A filled transformer of 1,100 kg is lifted by a two-leg sling from two points at opposite corners of its tank. This part is one lifting point.

- Datum: the corner where the tank's wall meets the underside of its rim.
- The rim is 6 mm thick and stands out 50 mm from the wall. Nothing may project beyond it.
- Below the rim the wall is flat steel, 4 mm thick, for more than 150 mm. A butt-welded seam crosses it 63 mm below the rim.
- A fin sheet ends 6.8 mm to one side of the part's middle plane and must stay clear. Its top edge is 58 mm below the rim.
- The sling's eye, up to 20 mm thick, is hung on from below and rises outside the rim. It must not slide off outward.
- Load: 5.4 kN straight up. Spread sling legs, at 60° or steeper, pull harder and sideways too.
- Outdoors.
- 1,200 a year.

The sling pulls up against a rim that is already there, so the hook is an upside-down one: an arm under the rim, a back down the wall and a lip at the outer end. The arm reaches 48 mm, inside the rim's 50 mm.

The seat between back and lip is 22 mm wide for the 20 mm eye, and the lip hangs 14 mm below the arm to hold it in. Corners of 8 mm radius strengthen the arm's root. But the rim covers the seat, so the sling leaves it outward and turns up round the rim's edge. Under an arm only 10 mm deep it would leave about 22° above level. Its 5.4 kN would then pull the lip outward with 5.0 kN and push the arm up with 2.0 kN, 3 mm beyond the end of the root's corner. With no help from the rim, the stress in the arm at that end would be (5,000 × 15 + 2,000 × 3)/(10 × 10²/6) + 5,000/(10 × 10) = 540 MPa, and even S355 yields at 355 MPa.

So the arm is 20 mm deep and the lip ends 34 mm below the rim. The sling then leaves at 37°, pulls outward with 4.3 kN and pushes up with 3.3 kN, and the stress falls to (4,300 × 20 + 3,300 × 3)/(10 × 20²/6) + 4,300/(10 × 20) = 165 MPa. I choose S355 to leave margin for spread legs.

The sling rises 60 mm from the wall: the rim's 50 mm and half the eye. The back is 108 mm long, so that the moment of 5,400 × 60 = 324 N·m is spread along the thin wall. It tapers to 6 mm at its foot.

Plate of 10 mm clears the fin sheet by 1.8 mm. That is too narrow for a fillet weld, so beside the sheet the back is welded on its other side and across its foot, and the gap is sealed before painting. The wall's seam is ground flush under the back. The outline is laser cut, welded to wall and rim, and painted. A lifting test must cover the sideways pull. At every lift a guard must lie between the sling and the rim's edge, which could cut it.

The part in build123d (millimetres):

```python
"""Lifting hook. Its back is welded to the wall and its arm under the rim; the lip keeps the sling in."""

from build123d import *

HOOK_T = 10
HOOK_H = 108
HOOK_BACK = 16
HOOK_KNEE = 80
HOOK_TOE = 6
HOOK_REACH, HOOK_ARM, HOOK_LIP, HOOK_LIP_W = 48, 20, 34, 10  # the arm is deep because the sling pulls the lip outward


def outline(corners, plane=Plane.XZ):
    """A closed sketch through corners (u, v); a third number is that corner's radius."""
    with BuildSketch(plane) as sketch:
        Polygon(*[corner[:2] for corner in corners], align=None)
        for u, v, radius in (corner for corner in corners if len(corner) == 3):
            fillet(sketch.vertices().sort_by_distance((u, v, 0))[0], radius)
    return sketch.sketch


lip = HOOK_REACH - HOOK_LIP_W
with BuildPart() as piece:
    extrude(outline([(0, 0), (HOOK_REACH, 0), (HOOK_REACH, -HOOK_LIP, 4), (lip, -HOOK_LIP, 4), (lip, -HOOK_ARM, 8), (HOOK_BACK, -HOOK_ARM, 8),
                     (HOOK_BACK, -HOOK_KNEE, 6), (HOOK_TOE, -HOOK_H), (0, -HOOK_H)], Plane.YZ), HOOK_T / 2, both=True)

result = piece.part
```
